Your part is the cloth that a sitter leans against: the front of a square padded chair back. The foam under it is 304 mm square, with corners of 26 mm radius and a front edge rounded to 14 mm. Measure depths backward from the foam's flat front face.

A strip of 1 mm cloth runs round the pad's sides and is sewn to your piece along all four edges. The seam may lie anywhere on the rounded edge. The finished cover is pulled over the pad like a tight sleeve, so the seam is stretched each time.

Shoulders and jackets rub here daily, and hands grip the top edge to move the chair. Whatever allowance the seam needs must not show as a ridge on the face. Cloth is cut flat and sewn by machine; 800 backs a year.

Wear and stretching call for a woven upholstery fabric, 1 mm thick, cut flat as a square with rounded corners.

The seam runs 3.5 mm behind the front face, on the rounded edge. There it frames the square but is out of the way of the sitter's back. The cloth has turned through only about 40 degrees at that point. From the centre to the seam it measures 148 mm over the foam and 147 mm straight across, so along the sides it lies smooth, and just the corners need a little easing in.

Past the seam the piece goes on as an allowance, 10 mm deep from front to back. This is turned backward under the side strip and ends 13.5 mm behind the face, still on the rounding, so no ridge forms on the flat front.

The piece is sewn to the strip inside out, and it gets its rounded edge from the foam when the cover is pulled on.

The model, in CadQuery:

```python
"""Front panel, as it lies on the pad. z points to the sitter, and the foam's flat front face is at z = 29.5."""

import cadquery as cq

TUBE_D = 20
CLOTH = 1
BACK_W, BACK_CORNER = 304, 26  # of the foam, inside the cloth
FRONT_FOAM = 15
FRONT_EDGE = 14
FRONT_LAP = 16
REAR_FOAM = 5
REAR_EDGE = 5
FRONT_CORE, REAR_CORE = 25, 4  # birch plywood
CHANNEL_DEPTH = 20.5
GLUE_Z = TUBE_D / 2 - CHANNEL_DEPTH  # a glue line in the plywood core behind the foam, from z = 0
CORE_REAR = GLUE_Z - REAR_CORE


def back_pad(layers):
    """The back's shape under the panels (0), under the band (1) or over the band (2)."""
    grow = layers * CLOTH
    return (
        cq.Workplane("XY", origin=(0, 0, CORE_REAR - REAR_FOAM - grow))
        .rect(BACK_W + 2 * grow, BACK_W + 2 * grow)
        .extrude(REAR_FOAM + REAR_CORE + FRONT_CORE + FRONT_FOAM + 2 * grow)
        .edges("|Z")
        .fillet(BACK_CORNER + grow)
        .faces(">Z")
        .edges()
        .fillet(FRONT_EDGE + grow)
        .faces("<Z")
        .edges()
        .fillet(REAR_EDGE + grow)
    )


lap = FRONT_LAP

front = cq.Workplane("XY", origin=(0, 0, lap)).rect(2 * BACK_W, 2 * BACK_W).extrude(BACK_W)
panel = back_pad(1).cut(back_pad(0)).intersect(front)

result = panel
```
